A toy's receiver needs a 2.4 GHz aerial that stays hidden inside its plastic body. It is soldered into a 0.9 mm hole near the rear corner of a circuit board 30 x 22 mm and 1.2 mm thick. Over the hole the body's roof is about 12.5 mm above the board, and it rises toward the front. Plugs along the board's front edge stand up to 9.8 mm high and have wires on top. The part must keep its shape through falls without any other support. The yearly need is 100,000.

A quarter wave at 2.4 GHz is 31 mm, and the roof leaves only 12.5 mm, so the aerial can't stand straight. It rises 11.5 mm, bends once and runs level across the board. Along its centre line that makes 31 mm above the board.

Height matters because the board's copper spoils an aerial that lies close to it. The level part therefore sits as high as the roof allows.

I use plain copper wire, 0.6 mm thick. It is stiff enough to hold itself and passes the 0.9 mm hole with room for solder. A loose insulated wire would be as cheap, but would lie differently in every toy. The bend has a 3 mm radius, five times the thickness, so the wire doesn't crack. A 2.2 mm tail passes through the board and leaves 1 mm below it for the joint. Tin plating keeps it easy to solder.

The part in CadQuery (millimetres):

```python
"""Aerial."""

import math
import cadquery as cq

AERIAL_D = 0.6
AERIAL_LONG = 31.0
AERIAL_HIGH = 11.5
AERIAL_BEND = 3.0
AERIAL_TAIL = 2.2
AERIAL_RUN = AERIAL_LONG - AERIAL_HIGH + AERIAL_BEND * (2 - math.pi / 2)

path = (
    cq.Workplane("XZ")
    .moveTo(0, -AERIAL_TAIL)
    .lineTo(0, AERIAL_HIGH - AERIAL_BEND)
    .tangentArcPoint((-AERIAL_BEND, AERIAL_BEND), relative=True)
    .lineTo(-AERIAL_RUN, AERIAL_HIGH)
)

aerial = (
    cq.Workplane("XY")
    .workplane(offset=-AERIAL_TAIL)
    .circle(AERIAL_D / 2)
    .sweep(path)
)

result = aerial
```
